- Bears the 5 mm aluminium floor plate of a carrier's load deck, just behind the batteries.
- Datum: the deck's middle line, at the underside of the floor plate.
- The deck's sides have flanges whose inner edges lie 367 mm off the middle. Their tops are at the datum, and this piece is welded between them.
- Two lengthwise plates, 10 mm thick, stand 185 mm off the middle. They will be notched to suit and welded.
- One M5 countersunk screw, 12 mm long, holds the floor plate at the middle.
- The batteries end 40 mm ahead of this piece's centre line.
- Load: a machine foot with 400 kg, anywhere along it.
- 150 a year, outdoors.

A foot can stand near the edge of the deck, 177 mm outside the nearest lengthwise plate. If the side gave no help, the bending there would be 3.92 kN × 177 mm = 694 Nm.

S355 box tube, 60 x 40 x 5 mm laid flat, has a section modulus of 9,200 mm³ with its rounded corners, so that makes 75 MPa. Laid flat, it takes only 40 mm from the height under the floor, and the notches in the lengthwise plates stay shallow. The 60 mm width supports the floor plate well and leaves nearly 10 mm to the batteries.

It is sawn square to 734 mm, so it butts on both flanges and its top comes level with theirs. One M5 thread goes through the top wall at the middle. The 5 mm wall gives the screw a full diameter of thread, and the hollow tube gives its end room.

The model, in FreeCAD:

```python
"""Tapped cross tube. The origin is the tube's centre, 20 mm below the datum; y runs along the tube, and z points up."""

import FreeCAD as App
import Part
from FreeCAD import Vector

DECK_HALF = 400
SIDE_FLANGE = 33
FLANGE_IN = DECK_HALF - SIDE_FLANGE
CROSS_W, CROSS_H, CROSS_WALL = 60, 40, 5
Z = Vector(0, 0, 1)


def rounded_bar(w, h, r):
    """A bar along y, centred on the origin, with its long edges rounded."""
    bar = Part.makeBox(w, 2 * FLANGE_IN, h, Vector(-w / 2, -FLANGE_IN, -h / 2))
    return bar.makeFillet(r, [e for e in bar.Edges if e.BoundBox.YLength > FLANGE_IN])


def square_tube(w, h, wall):
    return rounded_bar(w, h, 2 * wall).cut(rounded_bar(w - 2 * wall, h - 2 * wall, wall))


rows = (0,)

tube = square_tube(CROSS_W, CROSS_H, CROSS_WALL)
for x in rows:
    tube = tube.cut(Part.makeCylinder(5 / 2, CROSS_WALL + 1, Vector(x, 0, CROSS_H / 2), -Z))

result = tube
Part.show(result)
```
